- Supports a small robot arm's shoulder on the side away from its motor, and carries the magnet that an angle sensor reads.
- Datum: the arm's middle plane; distances run outward along the shoulder's axis.
- The arm's hub has a Ø10 bore with a 3 mm keyway, and its face is at 15. The motor's shaft fills the bore from 14 on the other side of the datum.
- A ball bearing, 10 × 19 × 5, sits in a fixed cheek from 23 to 28. Its inner ring's shoulder is about Ø12.9.
- Magnet: Ø6 × 2.5, magnetised across. The sensor's face is at 32; a gap of 1 to 2 is wanted.
- Load: 100 N across the axis at the bearing. It swings ±60° and passes no torque.
- One per arm, 50 a year, indoors.

The magnet decides the material. Ordinary steel round it would draw off its field, so I choose austenitic stainless 303, which hardly does and cuts well. The pin is turned from each end in a collet.

It is pressed into the hub: Ø10.04 in a Ø10 bore over 11 mm, with a tapered lead-in. No torque passes, so it needs no key.

A Ø12.5 collar runs from 15 to 23. It seats on the hub's face and stops the inner ring, and it stays just under the ring's shoulder so that it can't rub on the seal. The bearing's seat is Ø10.

The outer end lies at 30.5, with a pocket of Ø6.1 × 2.5 that holds the magnet flush. That leaves 1.5 to the sensor.

At the hub's face 100 N act on a 10.5 mm lever. On Ø10 that is 1,050 / 98 = 11 MPa, so the bearing sets the size, and strength doesn't.

The model, in OpenSCAD:

```openscad
// Stub axle. z = 0 is the arm's middle plane; outward is -z.

$fn = 96;
eps = 0.01;

YOKE_Y = -23;
B6800 = [10, 19, 5];
FAR_T = 8;
HUB = 30;
HUB_BORE = 10;
MAGNET_SEAT = [6.1, 2.5];
PRESS = 0.04;  // of a steel pin in a reamed hole

// [diameter, z]
STUB = [
    [9.2, -3],
    [HUB_BORE + PRESS, -4],
    [HUB_BORE + PRESS, -HUB / 2],
    [12.5, -HUB / 2],
    [12.5, YOKE_Y],
    [B6800[0], YOKE_Y],
    [B6800[0], YOKE_Y - FAR_T + 1],
    [9, YOKE_Y - FAR_T + 0.5]
];
STUB_TOP = STUB[0][1];
STUB_END = STUB[len(STUB) - 1][1];

// Revolves [diameter, z] about z.
module turned(profile) {
    rotate_extrude()
        polygon([for (p = profile) [p[0] / 2, p[1]]]);
}

difference() {
    turned(concat([[0, STUB_TOP]], STUB, [[0, STUB_END]]));

    // for the encoder's magnet
    translate([0, 0, STUB_END - eps])
        cylinder(d = MAGNET_SEAT[0], h = MAGNET_SEAT[1] + eps);
}
```
